The main part of a 200 mm racing quadcopter frame holds four motors, each 27.9 mm across, at x ±77.5, y ±63.2 mm from its centre (nose toward −y, z up from the underside), on M3 × 6 screws from below that lie on a 16 × 19 mm cross and must enter by 3 mm. A cover seats at z = 12.7 on two 3 × 10 mm pins at (±23.5, 39), 4 mm proud, and four M3 screws at (±25.6, ±31.5) whose 5.5 mm lock nuts sit here; under it go a 36 mm board on M3 posts at (±15.25, ±15.25), its 10.6 × 8.5 mm micro-USB plug coming in from −x, and three 20 AWG wires per motor, with a 26 mm camera in the nose. Each motor lifts 7 N, crashes put 100 N on the nose or a motor station, landings are in wet grass, and 300 are needed a year.

Crashes and wet grass call for a tough plastic that takes up no water, so I rout the part in one piece from 12.7 mm HDPE sheet, which puts its top face at the cover's seat.

- **Motors:** a 3 mm floor gives the M3 × 6 screws their 3 mm. Cups bored 29.5 mm leave 0.8 mm round the motor, and slots at 45° take the cross either way round.
- **Wires:** channels 7 mm deep hold three wires one above another.
- **Cover:** hexagon pockets 5.4 mm across flats grip the nuts from below. At 8.5 mm deep they leave 4.2 mm of sheet for the screws to pull against. The pins press 6 mm into 2.9 mm holes.
- **Boards:** the bay is 46 mm wide in the middle, 5 mm clear each side of the board.
- **Nose:** a 3.2 mm rim guards a 32 mm wide camera opening.
- **Mass:** three windows lighten each arm, since 7 N stresses it little.

CAD program (CadQuery, mm):

```python
"""Body."""

from math import acos, atan2, cos, degrees, radians, sin, sqrt, tan
import cadquery as cq

SHEET = 12.7
EDGE_BREAK = 0.3
LEAD_IN = 0.5
CORNER_R = 3.5  # inside corners that the 6 mm cutter leaves
TIGHT_R = 1.2  # inside corners that the 2 mm cutter leaves
DIAGONAL = 200
TRACK = 155
MOTOR_X = TRACK / 2
MOTOR_Y = sqrt(DIAGONAL**2 - TRACK**2) / 2
CUP_D = 33
CUP_BORE = 29.5
FLOOR = 3  # an M3 x 6 screw enters the motor by 3
CLIP_HOLE_D = 8.5
MOTOR_SLOT_W = 3.2
MOTOR_SLOT_L = 6.6
MOTOR_SLOT_R = 9.4  # from the motor's axis to the slot's middle
MOTOR_SLOT_ANGLE = 45
MOTOR_SLOT_COUNT = 4
WAIST_W = 53.6  # the lid is flush with the body here
TAIL_Y = 67.5
TAIL_R = 330
TAIL_BLEND_R = 20
FRONT_R = 40
FRONT_ANGLE = 238.5  # where the front edge leaves the cup
NOSE_Y = -93.3
NOSE_ANGLE = 45
NOSE_R = 4
BUMPER_RIM = 3.2
CAMERA_W = 32
CAMERA_BACK_Y = -58
ARM_WINDOWS = [
    ([(26.7, 37), (41.5, 36.8), (33.8, 56), (26.7, 55)], 3.5),
    ([(43.6, 39.6), (51.8, 44.8), (46.6, 57.4), (35.8, 56.4)], 4),
    ([(53.2, 45.7), (63.3, 49.6), (59.5, 58), (48.9, 57.2)], 4),
]
LEAD_POCKET_W = 7
LEAD_POCKET_X = 55.3
LEAD_POCKET_R = 2
CHANNEL_W = 3.5
CHANNEL_DEPTH = 7
CHANNEL_BEND_X = 37.5
CHANNEL_ANGLE = 13
CHANNEL_BEND_R = 8
CHANNEL_TURN_X = 22  # the front channels turn in toward the bay here
CHANNEL_END_X = 15
BAY_FRONT_Y = -50.5
BAY_REAR_Y = 62
BAY_END_W = 40
BAY_MIDDLE_W = 46
BOARD_PITCH = 30.5  # 36 mm flight controller, M3 on a 30.5 square
USB_NOTCH_DEPTH = 5.5  # the body's share of the opening, for a micro-USB plug of 10.6 x 8.5
SCREW_X = 25.6
SCREW_Y = 31.5
CLEARANCE_D = 3.4
HEAD_D = 6
HEAD_LAND = 0.2
SINK_D = HEAD_D + 2 * HEAD_LAND  # 90 degrees; the head lies flush
NUT_POCKET_AF = 5.4  # grips the nut, so that it neither turns nor drops out
NUT_POCKET_DEPTH = 8.5
NUT_POCKET_MOUTH_D = 6.8
PIN_X = 23.5
PIN_Y = 39
PIN_SEAT_D = 2.9  # press fit in the body
PIN_HOLE_DEPTH = 6  # in each piece
USB_W = 27  # opening in the -x wall for the controller's micro-USB plug
QUARTERS = ((1, 1), (-1, 1), (-1, -1), (1, -1))
MOTORS = [(sx * MOTOR_X, sy * MOTOR_Y) for sx, sy in QUARTERS]
LID_SCREWS = [(sx * SCREW_X, sy * SCREW_Y) for sx, sy in QUARTERS]
BOARD_POSTS = [(sx * BOARD_PITCH / 2, sy * BOARD_PITCH / 2) for sx, sy in QUARTERS]
PINS = [(sx * PIN_X, PIN_Y) for sx in (1, -1)]


def polar(centre, radius, angle):
    return cq.Vector(centre) + cq.Vector(cos(radians(angle)), sin(radians(angle))) * radius


def toward(start, goal, distance):
    return cq.Vector(start) + (cq.Vector(goal) - cq.Vector(start)).normalized() * distance


def apex(a, from_a, b, from_b):
    """The point at the given distances from a and b, on the left of the way from a to b."""
    way = cq.Vector(b) - cq.Vector(a)
    opening = acos((from_a**2 + way.Length**2 - from_b**2) / (2 * from_a * way.Length))
    return polar(a, from_a, degrees(atan2(way.y, way.x) + opening))


def flipped(point):
    """The same place at the other end of the frame."""
    return cq.Vector(point.x, -point.y)


def across(point):
    """The same place on the other side of the centre line."""
    return cq.Vector(-point.x, point.y)


def bumper_lines():
    """Where the front edge's arc meets the bumper's flank, and where the flank meets the nose."""
    centre = polar((MOTOR_X, -MOTOR_Y), CUP_D / 2 + FRONT_R, FRONT_ANGLE)
    shoulder = polar(centre, FRONT_R, 90 + NOSE_ANGLE)
    return shoulder, cq.Vector(shoulder.x - (shoulder.y - NOSE_Y) / tan(radians(NOSE_ANGLE)), NOSE_Y)


def body_outline():
    cup_r, rear_motor = CUP_D / 2, cq.Vector(MOTOR_X, MOTOR_Y)
    shoulder, nose = bumper_lines()
    front_start = polar(flipped(rear_motor), cup_r, FRONT_ANGLE)
    hollow = MOTOR_X - WAIST_W / 2
    waist_r = (hollow**2 + MOTOR_Y**2 - cup_r**2) / (2 * (hollow + cup_r))  # one arc that touches both cups
    waist_end = toward(rear_motor, (WAIST_W / 2 + waist_r, 0), cup_r)
    tail_centre = cq.Vector(0, TAIL_Y + TAIL_R)
    blend_centre = apex(rear_motor, cup_r + TAIL_BLEND_R, tail_centre, TAIL_R - TAIL_BLEND_R)
    blend_start, blend_end = toward(rear_motor, blend_centre, cup_r), toward(tail_centre, blend_centre, TAIL_R)
    return (
        cq.Workplane()
        .moveTo(nose.x, nose.y)
        .lineTo(shoulder.x, shoulder.y)
        .radiusArc(front_start, FRONT_R)
        .threePointArc((MOTOR_X + cup_r, -MOTOR_Y), flipped(waist_end))
        .threePointArc((WAIST_W / 2, 0), waist_end)
        .threePointArc((MOTOR_X + cup_r, MOTOR_Y), blend_start)
        .radiusArc(blend_end, TAIL_BLEND_R)
        .radiusArc(across(blend_end), TAIL_R)
        .radiusArc(across(blend_start), TAIL_BLEND_R)
        .threePointArc((-MOTOR_X - cup_r, MOTOR_Y), across(waist_end))
        .threePointArc((-WAIST_W / 2, 0), across(flipped(waist_end)))
        .threePointArc((-MOTOR_X - cup_r, -MOTOR_Y), across(front_start))
        .radiusArc(across(shoulder), FRONT_R)
        .lineTo(-nose.x, nose.y)
        .close()
    )


def camera_opening():
    _, nose = bumper_lines()
    front = cq.Vector(nose.x - BUMPER_RIM * tan(radians(NOSE_ANGLE / 2)), NOSE_Y + BUMPER_RIM)
    side_y = front.y + (CAMERA_W / 2 - front.x) * tan(radians(NOSE_ANGLE))
    half = [(front.x, front.y), (CAMERA_W / 2, side_y), (CAMERA_W / 2, CAMERA_BACK_Y)]
    corners = half + [(-x, y) for x, y in reversed(half)]
    return cq.Workplane().polyline(corners).close().extrude(SHEET).edges("|Z").fillet(CORNER_R)


def motor_slots():
    """The screw slots of one motor, about its axis."""
    return (
        cq.Workplane()
        .polarArray(MOTOR_SLOT_R, MOTOR_SLOT_ANGLE, 360, MOTOR_SLOT_COUNT)
        .slot2D(MOTOR_SLOT_L, MOTOR_SLOT_W)
        .extrude(SHEET)
    )


def lead_pockets():
    length = MOTOR_X - LEAD_POCKET_X - CUP_BORE / 2 + 2 * LEAD_POCKET_R
    return (
        cq.Workplane(origin=(0, 0, FLOOR))
        .rarray(2 * LEAD_POCKET_X + length, 2 * MOTOR_Y, 2, 2)
        .rect(length, LEAD_POCKET_W)
        .extrude(SHEET)
        .edges("|Z")
        .fillet(LEAD_POCKET_R)
    )


def channel_routes():
    slope = tan(radians(CHANNEL_ANGLE))
    start, bend = cq.Vector(LEAD_POCKET_X + CHANNEL_W, MOTOR_Y), cq.Vector(CHANNEL_BEND_X, MOTOR_Y)
    turn, end = (cq.Vector(x, MOTOR_Y - (CHANNEL_BEND_X - x) * slope) for x in (CHANNEL_TURN_X, CHANNEL_END_X))
    rear = [start, bend, end]
    front = [flipped(start), flipped(bend), flipped(turn), cq.Vector(CHANNEL_END_X, BAY_FRONT_Y + CHANNEL_W)]
    return rear, front


def bay():
    """One pocket, wider between the four screw lobes"""
    end_x, middle_x = BAY_END_W / 2, BAY_MIDDLE_W / 2
    lobe_r = SCREW_X - end_x
    step_y = SCREW_Y - sqrt(lobe_r**2 - (SCREW_X - middle_x) ** 2)
    return (
        cq.Workplane(origin=(0, 0, FLOOR))
        .moveTo(end_x, BAY_FRONT_Y)
        .lineTo(end_x, -SCREW_Y)
        .radiusArc((middle_x, -step_y), lobe_r)
        .lineTo(middle_x, step_y)
        .radiusArc((end_x, SCREW_Y), lobe_r)
        .lineTo(end_x, BAY_REAR_Y)
        .lineTo(-end_x, BAY_REAR_Y)
        .lineTo(-end_x, SCREW_Y)
        .radiusArc((-middle_x, step_y), lobe_r)
        .lineTo(-middle_x, -step_y)
        .radiusArc((-end_x, -SCREW_Y), lobe_r)
        .lineTo(-end_x, BAY_FRONT_Y)
        .close()
        .extrude(SHEET)
        # the lobes run smoothly into the end walls at SCREW_Y
        .edges("|Z")
        .filter(lambda e: abs(abs(e.Center().y) - SCREW_Y) > 0.1)
        .fillet(CORNER_R)
    )


def usb_opening():
    return (
        cq.Workplane(origin=(0, 0, SHEET - USB_NOTCH_DEPTH))
        .center(-(WAIST_W + BAY_MIDDLE_W) / 4, 0)
        .rect(WAIST_W - BAY_MIDDLE_W + 2 * CORNER_R, USB_W)
        .extrude(SHEET)
        .edges("|Z")
        .fillet(CORNER_R)
    )


def nut_pockets():
    """The seats of the lock nuts"""
    return (
        cq.Workplane()
        .pushPoints(LID_SCREWS)
        .polygon(6, NUT_POCKET_AF / cos(radians(30)))
        .extrude(NUT_POCKET_DEPTH)
        .edges("|Z")
        .fillet(TIGHT_R)
    )


top = cq.Workplane(origin=(0, 0, SHEET))
underside = cq.Workplane(cq.Plane(origin=(0, 0, 0), xDir=(1, 0, 0), normal=(0, 0, -1)))

body = body_outline().extrude(SHEET).edges("|Z").edges("<Y").fillet(NOSE_R)
body = body.faces("|Z").edges().chamfer(EDGE_BREAK)

# Motor cups, with a lead-in for the bell
body = body.cut(cq.Workplane(origin=(0, 0, FLOOR)).pushPoints(MOTORS).circle(CUP_BORE / 2).extrude(SHEET))
body = (
    body.faces(">Z")
    .edges("%CIRCLE")
    .filter(lambda rim: abs(rim.radius() - CUP_BORE / 2) < 0.01)
    .chamfer(EDGE_BREAK)
)

# Lead pockets, bay and wire channels
body = body.cut(lead_pockets()).cut(bay())
for route in channel_routes():
    path = cq.Wire.makePolygon(route).fillet(CHANNEL_BEND_R)
    channel = cq.Workplane().add(path).toPending().offset2D(CHANNEL_W / 2).extrude(SHEET)
    channel = channel.translate((0, 0, SHEET - CHANNEL_DEPTH))
    body = body.cut(channel.mirror("YZ", union=True))

# Lower part of the USB opening
body = body.cut(usb_opening())

# Windows, and the motors' screw slots and clip holes
for corners, radius in ARM_WINDOWS:
    window = cq.Workplane().polyline(corners).close().extrude(SHEET).edges("|Z").fillet(radius)
    body = body.cut(window.mirror("YZ", union=True).mirror("XZ", union=True))
body = body.cut(camera_opening())
body = body.cut(cq.Workplane().pushPoints(MOTORS).circle(CLIP_HOLE_D / 2).extrude(SHEET))
slots = motor_slots()
for x, y in MOTORS:
    body = body.cut(slots.translate((x, y, 0)))

# Holes for the lid screws and seats for the locating pins, each with a lead-in
body = body.copyWorkplane(top).pushPoints(LID_SCREWS).cskHole(CLEARANCE_D, CLEARANCE_D + 2 * LEAD_IN, 90)
body = (
    body.copyWorkplane(top)
    .pushPoints(PINS)
    .cskHole(PIN_SEAT_D, PIN_SEAT_D + 2 * EDGE_BREAK, 90, depth=PIN_HOLE_DEPTH)
)

# Pockets for the lock nuts, with a lead-in
body = body.cut(nut_pockets())
body = (
    body.copyWorkplane(underside)
    .pushPoints(LID_SCREWS)
    .cskHole(CLEARANCE_D, NUT_POCKET_MOUTH_D, 90, depth=NUT_POCKET_DEPTH)
)

# Holes for the board posts, countersunk from below
body = body.copyWorkplane(underside).pushPoints(BOARD_POSTS).cskHole(CLEARANCE_D, SINK_D, 90)

result = body
```
